This wheel takes its drive below the top of a nylon tower and must hand 0.18 N m at stall to a steel pinion that stands on top of it; unloaded, it turns at about 1,000 rpm. With the tower bush's top face as zero, the driving pinion (11 teeth, module 0.3, 25 degrees, shift +0.45) is 9.0 away with full teeth from -4.6 to -2.5, above a wheel that may rise to -4.45; the tower is 7.2 across or less from -4.2 up and ends at -0.1; the driven pinion offers a stub of 9 shortened teeth (module 0.4, 25 degrees, shift +0.35), 4.0 across, from 0 to a shoulder at 2.2. A second pinion, 7.3 across and also 9.0 away, turns beside it from -2.5 upwards. One goes into each of 20,000 servos a year.

Drive comes in low and leaves high, with a tower between, so the wheel is a hat. The toothed brim is 1.3 high and runs round the tower; the crown covers it; the roof carries the pinion.

The centres give 49 teeth with a -0.45 shift. They see 0.18 / 0.00735 = 24 N.

The crown is 7.8 inside, at least 0.3 clear of the tower, and 9.4 outside, 0.65 clear of the neighbouring pinion. That leaves a wall of 0.8. Tempered 42CrMo4 is strong enough as sold, and a wall this thin is spared the distortion of hardening. Turning inside and outside in one chucking keeps it true before hobbing.

The roof is 2.0 thick, for a long grip on the stub. Its broached hole is 0.03 tight on the tips and clear at the roots, so the teeth carry the torque.

CAD program (build123d, mm):

```python
"""Second wheel. Hat-shaped: the teeth run round the nylon tower, and the roof carries the pinion.

Origin: on the axis at the brim's underside, 4.2 below the tower bush's top face. Constants ending in _Z are heights above the servo's bottom.
"""

import math
from collections import namedtuple
from build123d import *

UP = (Align.CENTER, Align.CENTER, Align.MIN)
LEAD_IN = 0.3
Gear = namedtuple("Gear", "module teeth shift tip backlash")
PRESSURE_ANGLE = 25
SECOND_WHEEL = Gear(0.3, 49, -0.45, 15.0, 0.03)
SECOND_PINION = Gear(0.4, 9, 0.35, 4.55, 0.015)
SECOND_STUB_D = 4.0
STUB_PRESS = 0.03
FACE_GAP = 0.4
FIRST_WHEEL_Z = 23.1
FIRST_WHEEL_H = 1.9
SECOND_WHEEL_H, OUTPUT_FACE = 1.3, 4.7
HAT_D, HAT_BORE, HAT_ROOF = 9.4, 7.8, 2.0
SECOND_WHEEL_Z = FIRST_WHEEL_Z + FIRST_WHEEL_H + FACE_GAP
THIRD_PINION_Z = SECOND_WHEEL_Z + SECOND_WHEEL_H + FACE_GAP
OUTPUT_TOP_Z = THIRD_PINION_Z + OUTPUT_FACE
HAT_H = OUTPUT_TOP_Z - SECOND_WHEEL_Z


def tan(degrees):
    return math.tan(math.radians(degrees))


def polar(radius, radians):
    return radius * math.cos(radians), radius * math.sin(radians)


def teeth_sketch(gear, outside=None, thinner=0.0, root_clear=0.0):
    """Involute teeth with round roots, the first one on +x; outside shortens them."""
    pitch_r = gear.module * gear.teeth / 2
    base_r = pitch_r * math.cos(math.radians(PRESSURE_ANGLE))
    tip_r = (outside or gear.tip) / 2
    root_r = pitch_r + (gear.shift - 1.25) * gear.module
    foot_r = max(base_r, root_r + 0.3 * gear.module)
    thickness = gear.module * (math.pi / 2 + 2 * gear.shift * tan(PRESSURE_ANGLE)) - gear.backlash - thinner
    step = 2 * math.pi / gear.teeth

    def roll(radius):
        return math.sqrt((radius / base_r) ** 2 - 1)

    def flank(middle, side):
        """Five points of the involute, for two arcs."""
        rolls = [roll(foot_r) + (roll(tip_r) - roll(foot_r)) * k / 4 for k in range(5)]
        at_base = thickness / (2 * pitch_r) + roll(pitch_r) - math.atan(roll(pitch_r))
        return [polar(base_r * math.hypot(1, t), middle + side * (at_base - t + math.atan(t))) for t in rolls]

    rising, falling = flank(0, -1), flank(0, 1)
    way = [*rising, (tip_r, 0), *falling[::-1], polar(root_r + root_clear, step / 2), flank(step, -1)[0]]
    with BuildLine() as tooth:
        for k in range(0, len(way) - 1, 2):
            ThreePointArc(*way[k:k + 3])
    with BuildSketch() as sketch:
        make_face([edge.rotate(Axis.Z, 360 * k / gear.teeth) for k in range(gear.teeth) for edge in tooth.edges()])
    return sketch.sketch


def stub_hole_sketch(pinion, stub_d, press=STUB_PRESS):
    """The hole in a wheel for its pinion's stub: tight on tips and flanks, clear at the roots."""
    return teeth_sketch(pinion, stub_d - press, press / 2, 0.15 * pinion.module)


with BuildPart() as wheel:
    extrude(teeth_sketch(SECOND_WHEEL), SECOND_WHEEL_H)
    Cylinder(HAT_D / 2, HAT_H, align=UP)
    chamfer(wheel.edges().group_by(Axis.Z)[-1], LEAD_IN)
    Cylinder(HAT_BORE / 2, HAT_H - HAT_ROOF, align=UP, mode=Mode.SUBTRACT)
    extrude(stub_hole_sketch(SECOND_PINION, SECOND_STUB_D), HAT_H, mode=Mode.SUBTRACT)

result = wheel.part
```
